This piece ends a steel tube, 76.1 mm outside, that is welded to it from below, and joins it to the aluminium adapter of a robot's torso so that the torso can be taken off again. Taking the joint face as datum, the adapter is 142 mm across and has a central recess 60 mm in diameter and 4 mm deep, and six M6 threads 13 mm deep on a 104 mm circle, 60° apart; the screws can only come from below, beside the tube. The joint passes 112 N m of bending and 28 kg, its underside can be touched, and 200 a year are wanted.

Because it is welded to a steel tube, the flange is S235. It is round and needs a true face and spigot, so it is turned.

The disc is 124 mm across and 12 mm thick. A spigot of 59.94 mm, 3 mm high, centres the adapter and stops 1 mm short of its recess's floor, so the flat faces meet. Underneath, a socket 76.5 mm wide and 3 mm deep locates the tube for welding.

Bending puts at most 4 × 112 / (6 × 0.104) = 720 N on one screw, easy for an M6. The heads sit from below in counterbores 11 mm wide and 6.5 mm deep, so none stands out where hands reach. That leaves 5.5 mm of steel under each head. The counterbores begin 8 mm outside the socket, which leaves room for the weld, and end 4.5 mm inside the rim.

The middle is bored to 44 mm.

CAD program (CadQuery, mm):

```python
"""Column flange. z = 0 is its underside, on the tube's side; the joint face is z = 12, and the spigot rises from it."""

import cadquery as cq

COLUMN_D = 76.1
COLUMN_SOCKET = 3
HEAD_FLANGE_D = 124
HEAD_FLANGE_CIRCLE = 104
FLANGE_THICK = 12
WAIST_SPIGOT = 44
COLUMN_SPIGOT = 60
CLEAR = {2: 2.4, 2.5: 2.9, 3: 3.4, 4: 4.5, 5: 5.5, 6: 6.6, 8: 9}

# Flange disc and spigot
piece = (
    cq.Workplane("XY")
    .circle(HEAD_FLANGE_D / 2)
    .extrude(FLANGE_THICK)
    .faces("<Z").chamfer(1)
    .faces(">Z").chamfer(0.5)
    .faces(">Z").workplane()
    .circle((COLUMN_SPIGOT - 0.06) / 2)
    .extrude(3)
)

# Bore, and the socket for the column tube
piece = (
    piece
    .faces(">Z").workplane()
    .circle(WAIST_SPIGOT / 2)
    .cutThruAll()
    .faces(">Z").chamfer(0.5)
    .faces("<Z").workplane()
    .circle((COLUMN_D + 0.4) / 2)
    .cutBlind(-COLUMN_SOCKET)
    .faces("<Z").edges(cq.selectors.RadiusNthSelector(0)).chamfer(0.5)
)

# Screw holes, counterbored from the underside
result = (
    piece
    .faces("<Z").workplane()
    .polarArray(HEAD_FLANGE_CIRCLE / 2, 0, 360, 6)
    .cboreHole(CLEAR[6], 11, 6.5)
)
```
